Datum: coupling plane z = 0, tool side negative; angles about the axis.

- Job: the tool's half of a robot tool changer. It carries a 25 kg tool and eight air lines.
- Steel locking ring: 69.96 mm across, z = 0 to −5.3. On radius 31 it has six M4 threads (15°, then every 60°) and sockets for two 5 mm dowels (150°, 345°).
- Entering from above: a boss 42.9 mm across to z = −11.3, balls reaching 48.4 mm across, a 32 mm cam to −14.1, and two pins under 4.5 mm to −10 (radius 31; 90°, 285°).
- Air crosses on radius 40.6 at 50, 70, 110, 130, 230, 250, 270 and 310°, through rubber lips 5.8 mm across. M5 fittings, 10 mm across, go in the rim.
- Tool: ISO 9409-1-63-4-M6.
- Signal modules: M3 pairs 40 and 24 mm apart, at z = −8.3 on opposite sides; the second module is 28 mm wide.
- Loads: 490 N, 230 N m; 7 bar.
- Room: 105 mm across, to z = −20.
- 600 a year, light, in oil mist.

The ring takes the ball contacts, so this body can be light: 7075-T6, turned from bar, milled and drilled, then hard anodised.

A 70 mm recess seats the ring. The rim stands back to z = −0.1, so the halves close steel on steel. Below the ring a 52 mm room goes down to z = −13, which clears the boss by 1.7 mm and the balls by 1.8 mm a side. From there a 40 mm bore lets the cam through and centres the tool. The cam stops 3.9 mm inside the tool's face, so the tool's spigot may be 3.5 mm long at most, or 6 mm with a 32 mm bore: a longer one can keep the lock from closing.

Each air line starts in a 90° cone with a 7.5 mm mouth, drops through a 3 mm drilling and meets its port at z = −10.7. Spot faces of 10.5 mm seat the fittings' gaskets.

The ring's screws come from behind, with their heads sunk, so the tool's face stays clear. That face is 72 mm across and stands 1 mm proud. The M6 threads run through the full 12.7 mm under the ring. A flat and a 29 mm channel take the modules.

The model, in build123d:

```python
"""Tool body."""

import math
from build123d import *

BODY_D = 92.5
BODY_H = 17
FACE_GAP = 0.1  # the aluminium stands back, so that the halves close steel on steel
EDGE, LEAD_IN, PILOT_LEAD = 0.2, 0.3, 0.6
FLAT_X = -37.7
SEAT_D = 70  # H7 recess for the locking ring
NOTCH_ANGLES, NOTCH_W, NOTCH_DEPTH, NOTCH_R = (220, 320), 2, 3, 44
HOLE_R = 31  # circle of pins, dowels and screws
MODULE_M, MODULE_THREAD, MODULE_Z = 3, 5, 8.3  # two screws in each side face hold a signal module
MODULE_FLAT_Y, MODULE_CHANNEL_Y = 20, 12
PITCH = {3: 0.5, 4: 0.7, 5: 0.8, 6: 1}
CLEAR_D = {3: 3.4, 4: 4.5, 5: 5.5}
RUN_OUT = 2  # drilled depth under a blind thread
AIR_ANGLES = (50, 70, 110, 130, 230, 250, 270, 310)
AIR_R, AIR_D = 40.6, 3
PORT_Z, PORT_M, PORT_THREAD, PORT_DEPTH, PORT_MOUTH = 10.7, 5, 5.5, 7, 6.2
SPOT_D, SPOT_R = 10.5, 45.5
PIN_ANGLES = (90, 285)  # not opposite, so that the tool goes on one way only
DOWEL_D = 5
DOWEL_PRESS = 0.02
DOWEL_DEPTH, KNOCK_OUT_D = 8.5, 2.5  # each is pressed into its body down to a floor with a vent
TOOL_DOWEL_ANGLES = (150, 345)
TOOL_SIDE_X, TOOL_EAR_X, TOOL_CHANNEL_W = 39.3, 43.5, 29
AIR_SEAT_D = 7.5
ROOM_D, ROOM_Z, ROOM_BLEND = 52, -13, 0.8
PIN_ROOM_D, PIN_ROOM_Z = 4.5, -11
TOOL_BORE, TOOL_MOUNT_R, TOOL_MOUNT_M, TOOL_MOUNT_ANGLES = 40, 31.5, 6, range(30, 360, 90)
TOOL_LOCATOR_D, TOOL_LOCATOR_ANGLE = 6, TOOL_MOUNT_ANGLES[1] + 45
TOOL_FACE_D, TOOL_H = 72, BODY_H + 1  # the face stands a little proud of the body
RING_T = 5.3
RING_SCREW_ANGLES, RING_SCREW_M = range(15, 360, 60), 4
RING_SCREW_BORE = 8
RING_SCREW_Z = -10.6


def polar(radius, angle, z=0):
    return radius * math.cos(math.radians(angle)), radius * math.sin(math.radians(angle)), z


def from_above(radius, angles, z):
    """Places for holes that go down from the height z."""
    return [Location(polar(radius, angle, z)) for angle in angles]


def from_below(radius, angles, z):
    """Places for holes that go up from the height z."""
    return [Location(polar(radius, angle, z), (180, 0, 0)) for angle in angles]


def from_rim(radius, angles, z):
    """Places for holes that go in toward the centre line."""
    return [Location(Plane(polar(radius, angle, z), z_dir=polar(1, angle))) for angle in angles]


def module_places(side_x, z):
    """Places for the module screws, in the flat and between the ears."""
    return [Location(Plane((x, side * y, z), z_dir=(x, 0, 0)))
            for x, y in ((FLAT_X, MODULE_FLAT_Y), (side_x, MODULE_CHANNEL_Y)) for side in (-1, 1)]


def section(points):
    """Half a section through Z, from (radius, z) corners."""
    with BuildSketch(Plane.XZ, mode=Mode.PRIVATE) as sketch:
        Polygon(*points, align=None)
    return sketch.sketch


def bored(points):
    """The room that a stepped hole takes, from its (radius, z) corners, mouth first."""
    with BuildPart(mode=Mode.PRIVATE) as room:
        revolve(section([(0, points[0][1]), *points, *([(0, points[-1][1])] if points[-1][0] else [])]), Axis.Z)
    return room.part


def drill_point(d):
    return d / 2 / math.tan(math.radians(59))


def drilled(d, depth, mouth=0):
    """A drilled hole down from z = 0, with the drill's point and a 90 degree mouth."""
    top = [(mouth / 2, 0), (d / 2, (d - mouth) / 2)] if mouth else [(d / 2, 0)]
    return bored([*top, (d / 2, -depth), (0, -depth - drill_point(d))])


def through(d, depth, mouth=0, far_mouth=0):
    """A through hole down from z = 0, countersunk at one end or both."""
    top = [(mouth / 2, 0), (d / 2, (d - mouth) / 2)] if mouth else [(d / 2, 0)]
    end = [(d / 2, (far_mouth - d) / 2 - depth), (far_mouth / 2, -depth)] if far_mouth else [(d / 2, -depth)]
    return bored(top + end)


def tapped(m, thread, depth, mouth=0):
    """A blind tapped hole down from z = 0."""
    core = m - PITCH[m]
    top = [(mouth / 2, 0), (m / 2, (m - mouth) / 2)] if mouth else [(m / 2, 0)]
    return bored([*top, (m / 2, -thread), (core / 2, -thread), (core / 2, -depth), (0, -depth - drill_point(core))])


def dowel_seat(wall):
    """A dowel's press seat down from z = 0, with its floor and the vent that goes on through the wall."""
    seat = (DOWEL_D - DOWEL_PRESS) / 2
    return bored([(seat + LEAD_IN, 0), (seat, -LEAD_IN), (seat, -DOWEL_DEPTH), (KNOCK_OUT_D / 2, -DOWEL_DEPTH), (KNOCK_OUT_D / 2, -wall)])


def cut_sides(ear_x, side_x, channel_w):
    """The flat, the ears' tips and the channel between the ears."""
    with Locations((FLAT_X, 0, 0)):
        Box(BODY_D, BODY_D, BODY_D, align=(Align.MAX, Align.CENTER, Align.CENTER), mode=Mode.SUBTRACT)
    for x, width in ((ear_x, BODY_D), (side_x, channel_w)):
        with Locations((x, 0, 0)):
            Box(BODY_D, width, BODY_D, align=(Align.MIN, Align.CENTER, Align.CENTER), mode=Mode.SUBTRACT)


def cut_ports(angles, z):
    with Locations(*from_rim(SPOT_R, angles, z)):
        Cylinder(SPOT_D / 2, BODY_D / 2 - SPOT_R + 1, align=(Align.CENTER, Align.CENTER, Align.MIN), mode=Mode.SUBTRACT)
        add(tapped(PORT_M, PORT_THREAD, PORT_DEPTH, PORT_MOUTH), mode=Mode.SUBTRACT)


def radial_slots(inner, outer, angles, width, z):
    with BuildSketch(Plane.XY.offset(z), mode=Mode.PRIVATE) as sketch:
        for angle in angles:
            with Locations(polar((inner + outer) / 2, angle)):
                SlotCenterToCenter(outer - inner, width, rotation=angle)
    return sketch.sketch


def notches(z):
    """The two rim notches, which line up when the halves meet."""
    return radial_slots(NOTCH_R, BODY_D / 2 + NOTCH_W, NOTCH_ANGLES, NOTCH_W, z)


def outlines(body, *heights):
    """The outer edges of a body's faces at these heights."""
    faces = body.faces().filter_by(Plane.XY)
    return [edge for z in heights for edge in faces.filter_by_position(Axis.Z, z - 0.01, z + 0.01).sort_by(SortBy.AREA)[-1].outer_wire().edges()]


def circle_at(part, radius, z):
    return part.edges().filter_by(GeomType.CIRCLE).filter_by(lambda edge: math.dist((edge.radius, edge.arc_center.Z), (radius, z)) < 0.01)


rim, face, seat, room, bore = BODY_D / 2, TOOL_FACE_D / 2, SEAT_D / 2, ROOM_D / 2, TOOL_BORE / 2
with BuildPart() as body:
    revolve(section([
        (seat + LEAD_IN, -FACE_GAP), (rim, -FACE_GAP), (rim, -BODY_H), (face, -BODY_H), (face, -TOOL_H),
        (bore + PILOT_LEAD, -TOOL_H), (bore, PILOT_LEAD - TOOL_H),
        (bore, ROOM_Z), (room, ROOM_Z), (room, -RING_T), (seat, -RING_T), (seat, -FACE_GAP - LEAD_IN)]), Axis.Z)
    fillet(circle_at(body, room, ROOM_Z), ROOM_BLEND)
    cut_sides(TOOL_EAR_X, TOOL_SIDE_X, TOOL_CHANNEL_W)
    extrude(notches(-FACE_GAP), -NOTCH_DEPTH, mode=Mode.SUBTRACT)
    chamfer(outlines(body, -FACE_GAP, -BODY_H), LEAD_IN)
    # Eight passages from the conical seats to the rim
    cut_ports(AIR_ANGLES, -PORT_Z)
    with Locations(*from_above(AIR_R, AIR_ANGLES, -FACE_GAP)):
        add(drilled(AIR_D, PORT_Z - FACE_GAP, AIR_SEAT_D), mode=Mode.SUBTRACT)
    # Holes under the ring, in the face toward the tool and for the modules
    wall = TOOL_H - RING_T
    with Locations(*from_above(HOLE_R, PIN_ANGLES, -RING_T)):
        add(drilled(PIN_ROOM_D, -RING_T - PIN_ROOM_Z), mode=Mode.SUBTRACT)
    with Locations(*from_above(HOLE_R, TOOL_DOWEL_ANGLES, -RING_T)):
        add(dowel_seat(wall), mode=Mode.SUBTRACT)
    with Locations(*from_below(HOLE_R, RING_SCREW_ANGLES, -TOOL_H)):
        add(through(RING_SCREW_BORE, TOOL_H + RING_SCREW_Z), mode=Mode.SUBTRACT)
        add(through(CLEAR_D[RING_SCREW_M], wall), mode=Mode.SUBTRACT)
    with Locations(*from_below(TOOL_MOUNT_R, TOOL_MOUNT_ANGLES, -TOOL_H)):
        add(through(TOOL_MOUNT_M, wall, TOOL_MOUNT_M + 2 * LEAD_IN), mode=Mode.SUBTRACT)
    with Locations(*from_below(TOOL_MOUNT_R, [TOOL_LOCATOR_ANGLE], -TOOL_H)):
        add(through(TOOL_LOCATOR_D, wall, TOOL_LOCATOR_D + 2 * LEAD_IN), mode=Mode.SUBTRACT)
    with Locations(*module_places(TOOL_SIDE_X, -MODULE_Z)):
        add(tapped(MODULE_M, MODULE_THREAD, MODULE_THREAD + RUN_OUT, MODULE_M + 2 * EDGE), mode=Mode.SUBTRACT)

result = body.part
```
